Under each leg of a wooden piano bench something must protect the floor and keep the bench from sliding. The leg ends in a flat 30 mm square with an 8 mm bore, 12 mm deep, in its middle. A seated player puts up to 445 N on each leg, or 1,780 N on one when perched over a corner, and the piece must stay on when the bench is lifted or dragged; 80,000 are needed a year, for indoor use.

Grip and a soft face call for rubber, and this quantity for a moulding in one piece, with no screw that could reach the floor.

The pad is 23 mm across and 6 mm high, so it stays inside the 30 mm leg end. Its lower edge is rounded 3 mm so that it rides over joints when dragged. That leaves a flat about 16.5 mm across: 445 N gives 2.1 MPa, and 1,780 N about 8.3 MPa. The rubber will bulge under the second, which needs a test.

The stem tapers from 8.8 to 8.6 mm, so it is squeezed by 0.6 mm or more in the 8 mm bore and holds by itself. A 1 mm chamfer starts it, and its 10 mm length stops short of the bore's end. Pad and stem both taper away from the face between them, where the mould parts.

CAD program (OpenSCAD, mm):

```openscad
// Foot pad.

$fn = 96;

FOOT_D = 23;
FOOT_H = 6;
FOOT_R = 3;
FOOT_INSET = 0.5;
STEM_D = 8.8;
STEM_TIP = 8.6;
STEM_L = 10;
STEM_CHAMFER = 1;

// Lean of the foot and stem walls from vertical
foot_lean = atan(FOOT_INSET / FOOT_H);
stem_lean = atan((STEM_D - STEM_TIP) / 2 / STEM_L);

// Centre of the fillet around the bottom edge
fillet_x = FOOT_D / 2 - FOOT_INSET - FOOT_R * tan((90 - foot_lean) / 2);
fillet_z = -FOOT_H + FOOT_R;
fillet_steps = 24;

module profile() {
    polygon(concat(
        [[0, -FOOT_H]],
        [for (i = [0 : fillet_steps])
            let (a = -90 + (90 - foot_lean) * i / fillet_steps)
            [fillet_x + FOOT_R * cos(a), fillet_z + FOOT_R * sin(a)]],
        [
            [FOOT_D / 2, 0],
            [STEM_D / 2, 0],
            [STEM_TIP / 2 + STEM_CHAMFER * sin(stem_lean),
             STEM_L - STEM_CHAMFER * cos(stem_lean)],
            [STEM_TIP / 2 - STEM_CHAMFER, STEM_L],
            [0, STEM_L]
        ]
    ));
}

rotate_extrude() profile();
```
